Please design the fixed base plate of a lifting gripper; we need five a year. Its back bolts to an upright manipulator flange: six M10 on a 125 mm circle, the first at 3 o'clock, and a 10 mm pin straight below the centre. A centring ring, 76.08 mm across and 3 mm deep in the plate, is pressed into that face.

From the centre, x to the right and y up as seen from the front, it carries, in front unless said:
- a hub with a 64 mm tail, 5 mm long, at 0, 0, with a 70 mm neck in front
- a crank boss with a 22 mm spigot, 8 mm long, at 63, 35
- a grab rail on the back, held by M10 bolts at 0, 102 and 44, 102
- a hose connector with M4 screws at -18, 142 and 38, 142.

Hub and boss are welded in. Load, gripper and a hand on the handle tip the flange by about 400 N m. The crank takes 2,490 N, 24 mm in front of the plate. Indoor, oily.

Everything here is a hole pattern in one plane, so I cut it by laser from 10 mm S355, which also welds well to the hub and boss.

The weakest place is the ring's seat, where 7 mm remains. The most loaded bolt pulls 2 × 400 / (6 × 0.0625) = 2,130 N. At 24.5 mm from the seat's edge, on a sixth of its circumference, that gives about 160 MPa, under half the yield.

The outline is a 78 mm radius round the bolt circle, with a 120 mm wide tongue up to 154 mm for the rail and connector. A lug of 22 mm radius leaves about 11 mm of steel round the boss's hole. Spigot holes are 0.3 mm wide of their spigots, enough for a laser-cut fit before welding. The 76 mm seat and the 9.97 mm press hole for the pin are machined after welding, because weld heat would pull them out of place.

CAD program (CadQuery, mm):

```python
"""Carrier plate."""

from math import cos, radians, sin
import cadquery as cq

LEAD_IN = 0.5
CLEAR = {4: 4.5, 5: 5.5, 6: 6.6, 8: 9, 10: 11}
PRESS = 0.03
HEIGHT = 168
AXIS_Z = -HEIGHT / 2
HUB_TAIL = 64
CARRIER_T = 10
CARRIER_R, CARRIER_W, CARRIER_TOP, CARRIER_CORNER = 78, 120, 154, 40
CARRIER_PCD = 125
CARRIER_SEAT = 76
CARRIER_SEAT_DEPTH = 3
CARRIER_PIN = 10
CARRIER_PIN_ANGLE = 270
WELD_GAP = 0.3  # round a spigot in a laser-cut hole
GRAB_Z = 18
GRAB_BOLT_X = [0, 44]
CONNECTOR_X = 10
CONNECTOR_Z = 58
CONNECTOR_SCREW_X = [-28, 28]
CRANK_R, CRANK_ANGLE, CRANK_LUG = 72, 29, 22
CRANK_SPIGOT = 22


def on_circle(radius, angles, z=0):
    return [(radius * cos(radians(a)), z + radius * sin(radians(a))) for a in angles]


CRANK, CARRIER_DOWEL = *on_circle(CRANK_R, [CRANK_ANGLE]), *on_circle(CARRIER_PCD / 2, [CARRIER_PIN_ANGLE])
CARRIER_BOLTS = on_circle(CARRIER_PCD / 2, range(0, 360, 60))


def disc(at, r, x_dir):
    plane = cq.Plane(origin=(*at, 0), xDir=x_dir, normal=(0, 0, 1))
    return cq.Workplane(plane).circle(r).extrude(CARRIER_T)


def seat(at, d, depth):
    """A bore up from the face, with a 90 degree lead-in."""
    r = d / 2
    return (
        cq.Workplane("XZ", origin=at)
        .polyline([(0, 0), (r + LEAD_IN, 0), (r, LEAD_IN), (r, depth), (0, depth)])
        .close()
        .revolve(360, (0, 0), (0, 1))
    )


plate = (
    cq.Workplane("XY")
    .box(CARRIER_W, CARRIER_TOP, CARRIER_T, centered=(True, False, False))
    .edges("|Z and >Y")
    .fillet(CARRIER_CORNER)
    .union(disc((0, 0), CARRIER_R, (0, 1, 0)))
    .union(disc(CRANK, CRANK_LUG, (-1, 0, 0)))
)
plate = (
    plate.edges("|Z")
    .filter(lambda e: 1 < e.Center().y < CARRIER_R)
    .fillet(CARRIER_T)
)
plate = (
    plate.faces(">Z")
    .workplane(origin=(0, 0, 0))
    .pushPoints(CARRIER_BOLTS + [(x, GRAB_Z - AXIS_Z) for x in GRAB_BOLT_X])
    .hole(CLEAR[10])
    .pushPoints([(CONNECTOR_X + x, CONNECTOR_Z - AXIS_Z) for x in CONNECTOR_SCREW_X])
    .hole(4)
    .pushPoints([(0, 0)])
    .hole(HUB_TAIL + WELD_GAP)
    .pushPoints([CRANK])
    .hole(CRANK_SPIGOT + WELD_GAP)
    .cut(seat((0, 0, 0), CARRIER_SEAT, CARRIER_SEAT_DEPTH))
    .cut(seat((*CARRIER_DOWEL, 0), CARRIER_PIN - PRESS, CARRIER_T))
)

result = plate
```
